The tall hood over a measuring machine's vertical slide is made of two ABS half shells, and their trimmed edges leave an open seam along the roof. Dust falling through would land on a precision guide.

- Seam: 2 mm wide nominally, and it can vary by up to 1.65 mm.
- From the seam each roof half slopes down at 3.5° to its side.
- The flat underside of the roof is 238 mm long, from the inner slope of the nose to the open rear edge. The guide's front face stands about 32 mm behind the front end of this flat.
- There is 20 mm of free height below the roof, but only about 10 mm over the last 15 mm before the rear edge, where the rear cover reaches in.
- The strip must close the seam from inside, stay invisible from outside and join the two halves for good.
- Load: only the handling of the hood when it is taken off.
- 200 a year.

ABS again, because solvent cement then welds strip and shells into one material and heat moves them alike. The section is a flat vee, 30 mm wide and 1.5 mm thick, with each half leaning 3.5° like the roof. A flat strip would touch only at its edges and leave a wedge of almost 1 mm to fill with cement at the seam.

At the nominal seam each side has 14 mm of overlap, and even with the seam at its widest about 13 mm remains. Over the length that is some 3,300 mm² of bond per side, plenty for handling.

The section is constant, so it is an extruded profile sawn to length. At 235 mm it ends flush with the rear edge and stops about 3 mm short of the sloping nose, so that it drops in without trimming. But those 3 mm of seam stay open, so the strip as drawn does not fully close it. They lie about 29 mm ahead of the guide, yet fine dust drifts as it falls and can still reach it. The strip must become 237 mm long, with `ROOF_STRAP_Y` at -182, which still leaves 1 mm of room at its front corners; a bead of cement thickened with dissolved ABS then closes the last 1.5 mm of seam.

The part in OpenSCAD (millimetres):

```openscad
// Roof strap. Bonded under the roof's seam with ABS cement; it keeps dust off the guide below.
//
// Drawn in its place in the hood: the seam is at x = 0, the hood's rear edge at y = 55, and the roof's underside at the seam at z = 821.2.

$fn = 96;

HOOD_T = 2.8;
HOOD_Z = [-75, 824];
HOOD_BACK = 55;
HOOD_DRAFT = 3.5;
STRAP_T = 1.5;
ROOF_STRAP_W = 30;
ROOF_STRAP_Y = -180;

HOOD_LEAN = tan(HOOD_DRAFT);

// A flat vee, at the angle at which the shells meet.
module strap_section(width, apex) {
    half = width / 2;
    edge = apex + half * HOOD_LEAN;
    polygon([
        [-half, edge], [0, apex], [half, edge],
        [half, edge - STRAP_T], [0, apex - STRAP_T], [-half, edge - STRAP_T]
    ]);
}

translate([0, ROOF_STRAP_Y, HOOD_Z[1] - HOOD_T])
    rotate([-90, 0, 0])
        linear_extrude(height = HOOD_BACK - ROOF_STRAP_Y)
            strap_section(ROOF_STRAP_W, STRAP_T);
```
